Each of the three rollers in a peristaltic pump's rotor turns on a pin like this, held at both ends in steel discs. Measured from the roller's middle, the discs lie from 10.5 to 13.5 mm on either side, with 3.97 mm holes, and two ball bearings lie from 6 to 10 mm: bore 4 mm, inner ring 5.6 mm outside, their outer rings fixed in the roller. Between them the roller is bored to 7.5 mm; it is 20 mm long and must not rub on the discs. The squeezed tube loads one roller with up to 175 N, always from the same side of the pin, and a split tube may wet it. With three in a pump, 9,000 are needed a year.

The pin must carry 175 N and keep the roller off discs that stand only 0.5 mm from its ends. At 9,000 a year it is best turned from 304 bar on a sliding-head lathe, which cuts the collar's ends square and to length, and then ground on the two journals. Cold-heading would need dear tools for so few. The collar may be at most 0.1 mm longer than drawn, or the bearings won't seat; a shorter one only adds play, for which the discs leave 0.5 mm on either side.

The collar does the locating. It is 11.9 mm long between bearings 12 mm apart, so the roller can shift by only 0.1 mm in all. At 5.4 mm across it touches the 5.6 mm inner rings and nothing that turns. It can't pass through a bearing, so the bearings go into the roller from both ends with the pin already inside.

The journals are 3.995 mm. That is a press fit in the discs' holes and a sliding fit in the bearings, which is enough because the load doesn't move round the pin. Half the load acts 4 mm from each disc's middle: 87.5 × 4 / 6.3 = 56 MPa, low for 304. The pin is 27 mm long, flush with the discs, and 0.3 mm chamfers lead it in.

CAD program (CadQuery, mm):

```python
"""Roller pin."""

import cadquery as cq

ROLLER_L = 20
DISC_T = 3
COLLAR_D = 5.4
ROLLER_BEARING = (4, 9, 4, 5.6)
DISC_GAP = ROLLER_L + 1
PIN_D = ROLLER_BEARING[0] - 0.005
PIN_L, COLLAR_L = DISC_GAP + 2 * DISC_T, ROLLER_L - 2 * ROLLER_BEARING[2] - 0.1

pin = (
    cq.Workplane("XY")
    .cylinder(PIN_L, PIN_D / 2)
    .edges("%CIRCLE")
    .chamfer(0.3)
    .union(cq.Workplane("XY").cylinder(COLLAR_L, COLLAR_D / 2))
)

result = pin
```
